- Joins three things that move up and down together: a guide block, a lead-screw nut and the arm that carries a slide rack.
- Datums: the guide block's front face and the rail's centre line.
- Guide block: 32 mm wide, four M3 threads, 4 mm deep, on a 25 mm square.
- Screw: 8 mm, axis 33 mm left and 10 mm in front. Nut: 10.2 mm body, 22 mm flange on top, four screw holes on a 16 mm circle, of which the left and right ones are used.
- Arm: root 52 mm wide and 12 mm high, M4 threads at ±21 mm in its rear face. The rack's 30 N acts 119 mm in front of the datum.
- End stops: 5 mm pins, 20 mm to the right, reaching 6 mm in front of the datum, 259 mm apart between centres. Stroke 210 mm, plus 2 mm at each end. A blocked lift pushes with 120 N.
- A 1 mm sensor flag sits 27 mm to the right, on two M3 screws 18 mm apart in height and 10 mm in front of the datum.
- A guard runs 48 mm to the left and 22 mm in front.
- Solvent drips. 200 a year.

Each neighbour needs its own face, so this is a plain milled block of 6061-T6, 73 x 20 x 40 mm, anodised black against drips.

With 20 mm thickness the screw's axis lies in the middle, with 4.6 mm of wall on either side of the nut's hole. The 40 mm height follows from the pins: 259 - 5 - 210 - 4. It ends 2 mm short of the guard on the left and at the flag on the right, far enough out to meet the pins.

The nut's hole is 10.8 mm for a 10.2 mm body. The nut can settle on the screw's axis before its two M3 screws are tightened, so guide and screw don't fight each other.

Four counterbored holes take the guide's screws. Their heads sit flush above and below the arm's root, so the slide goes on with its arm fitted. The arm's screws come from behind, just outside the guide block, in countersinks that centre them and so locate the arm.

The model, in build123d:

```python
"""Lift slide. x = 0 is the rail's centre line, y = 269 the guide block's front face, z = 408 the arm's mid-height; the front is toward -Y."""

from build123d import *

BEAM_Y = 311
GUIDE_H = 16
GUIDE_HOLES = 25
PLATE_T = 10
PLATE_BACK = BEAM_Y - GUIDE_H
PLATE_Y = PLATE_BACK - PLATE_T
ARM_Z = 408
FORK_ROOT = 26
SLIDE_T, SLIDE_H, SLIDE_LEFT, SLIDE_RIGHT = 20, 40, -46, 27
SLIDE_BACK = PLATE_Y - GUIDE_H
SLIDE_Y = SLIDE_BACK - SLIDE_T
SCREW_X = -33
SCREW_Y = SLIDE_Y + SLIDE_T / 2
NUT_ROOM = 10.8
NUT_HOLES = 16
THREAD_PITCH = {3: 0.5, 4: 0.7, 5: 0.8}
CLEAR = {3: 3.4, 4: 4.5, 5: 5.5}
HEAD_ROOM = {3: 6.5, 4: 8}
SUNK_D = 9
X, Y, Z = Vector(1, 0, 0), Vector(0, 1, 0), Vector(0, 0, 1)
SIDES = (-1, 1)


def at(x, y, z, up=Z, along=None):
    """A place whose z points along up: for a screw, from the work toward its head."""
    return Plane((x, y, z), x_dir=along or (Y if abs(up.X) == 1 else X), z_dir=up).location


def square(a, b=None):
    return [(i * a / 2, j * (b or a) / 2) for i in SIDES for j in SIDES]


SLIDE_FIX = [at(x, SLIDE_Y, ARM_Z + z, -Y) for x, z in square(GUIDE_HOLES)]
ARM_FIX = [at(s * (FORK_ROOT - 5), SLIDE_BACK, ARM_Z, Y) for s in SIDES]
LEAD_NUT, NUT_FIX = at(SCREW_X, SCREW_Y, ARM_Z + SLIDE_H / 2), [Pos(s * NUT_HOLES / 2, 0) for s in SIDES]
FLAG_FIX = [at(SLIDE_RIGHT, SCREW_Y, ARM_Z + s * 9, X) for s in SIDES]


def block(x0, x1, y0, y1, z0, z1, mode=Mode.ADD):
    with Locations((x0, y0, z0)):
        Box(x1 - x0, y1 - y0, z1 - z0, align=Align.MIN, mode=mode)


def drill(places, d, depth=4):
    with Locations(*places):
        Hole(d / 2, depth)


def tap(places, d, depth, run_out=3):
    """Blind threads, drilled run_out pitches deeper."""
    drill(places, d, depth)
    drill(places, d - THREAD_PITCH[d], depth + run_out * THREAD_PITCH[d])


with BuildPart() as p:
    block(SLIDE_LEFT, SLIDE_RIGHT, SLIDE_Y, SLIDE_BACK, ARM_Z - SLIDE_H / 2, ARM_Z + SLIDE_H / 2)
    drill([LEAD_NUT], NUT_ROOM, SLIDE_H)
    with Locations(*SLIDE_FIX):
        CounterBoreHole(CLEAR[3] / 2, HEAD_ROOM[3] / 2, 3)
    with Locations(*ARM_FIX):
        CounterSinkHole(CLEAR[4] / 2, SUNK_D / 2, SLIDE_T, 90)
    tap(FLAG_FIX, 3, 6)
    tap([LEAD_NUT * f for f in NUT_FIX], 3, 8)

result = p.part
```
